- The shoulder of a small robot arm is a box round a motor. This piece is its removable far side, put on after the motor.
- Datum: the motor's output axis; X along the box, Y up.
- Motor: a 40 x 20 mm case, its corners rounded to 1.3 mm, passes through from x = -10 to 30. A grommet 4 mm wide and its lead stick out of the end at x = -10 and must pass too.
- Floor: 3 mm thick, 60 mm long from x = -20, its underside at y = -15.3. Two tabs 8 mm wide point at this piece, centred at x = -4 and 24.
- Top: M2.5 screws into two spacers at (-15, 13) and (35, 13).
- Load: the arm and payload weigh 6 N and pull the box sideways as they swing.
- Nothing may hang below the floor.
- 2,000 a year, used indoors.

The piece has to close the box last, so it is a plain plate that slides on over the motor's tail. I laser-cut it from 3 mm 5052-H32, the floor's thickness, and paint it.

Two slots in the lower edge, 8.2 mm wide and 3 mm high, drop over the floor's tabs. They fix the plate along the box and carry its foot without screws. The two top screws then pull it against the spacers.

The window leaves 0.25 mm round the case, and its end notch at x = -10, 4.5 mm wide, passes the grommet and the lead. The same notch at the other end stays empty, but lets the plate go on either way round. Between window and slots a web of 2 mm remains. That is thin but enough for 6 N, and it keeps the plate only 32.3 mm high.

The upper corners are rounded to 5 mm. Four further 2.9 mm holes stand beside the window's ends. They take nothing here and can be left out: the motor's lugs are screwed to the box's near side, which has the same holes.

The part in CadQuery (millimetres):

```python
"""Shoulder cheek."""

import cadquery as cq

CLEAR = {2: 2.4, 2.5: 2.9, 3: 3.4}  # clearance holes, ISO 273 medium
PLATE = 3
WINDOW_PLAY = 0.25
SERVO_L = 40
SERVO_W = 20
SERVO_NOSE = 10
LUG_PITCH = (48, 10)
NOTCH_W = 4.5
NOTCH_L = 4.5
SERVO_MID = SERVO_L / 2 - SERVO_NOSE
LUG_HOLES = [(SERVO_MID + i * LUG_PITCH[0] / 2, j * LUG_PITCH[1] / 2) for i in (-1, 1) for j in (-1, 1)]
SHOULDER_RISE = 15.3
BRACKET_L = 60
BRACKET_TOP = 17
BRACKET_CORNER_R = 5
TENON_W = 8
TENON_PITCH = 28
TENON_PLAY = 0.2
TENONS = [SERVO_MID + i * TENON_PITCH / 2 for i in (-1, 1)]
TIE_HOLES = [(SERVO_MID + i * 25, 13) for i in (-1, 1)]
WINDOW_R = 1.6


def servo_window(corner_r=0.5):
    """Passes the motor's case, with a notch at each end; the one towards -X passes the grommet and the lead, the other stays empty."""
    case = (
        cq.Workplane("XY")
        .center(SERVO_MID, 0)
        .rect(SERVO_L + 2 * WINDOW_PLAY, SERVO_W + 2 * WINDOW_PLAY)
        .extrude(PLATE)
    )
    notches = cq.Workplane("XY").center(SERVO_MID, 0).rect(SERVO_L + 2 * NOTCH_L, NOTCH_W).extrude(PLATE)
    return case.union(notches).edges("|Z").fillet(corner_r)


holes = cq.Workplane("XY").pushPoints(LUG_HOLES + TIE_HOLES).circle(CLEAR[2.5] / 2).extrude(PLATE)
tenon_slots = (
    cq.Workplane("XY")
    .pushPoints([(x, -SHOULDER_RISE) for x in TENONS])
    .rect(TENON_W + TENON_PLAY, 2 * PLATE)
    .extrude(PLATE)
)

# a piece of its own, since the servo's lugs can't enter a closed U
cheek = (
    cq.Workplane("XY", origin=(SERVO_MID, -SHOULDER_RISE, 0))
    .box(BRACKET_L, SHOULDER_RISE + BRACKET_TOP, PLATE, centered=(True, False, False))
    .edges("|Z and >Y")
    .fillet(BRACKET_CORNER_R)
    .cut(servo_window(WINDOW_R))
    .cut(holes)
    .cut(tenon_slots)
)

result = cheek
```
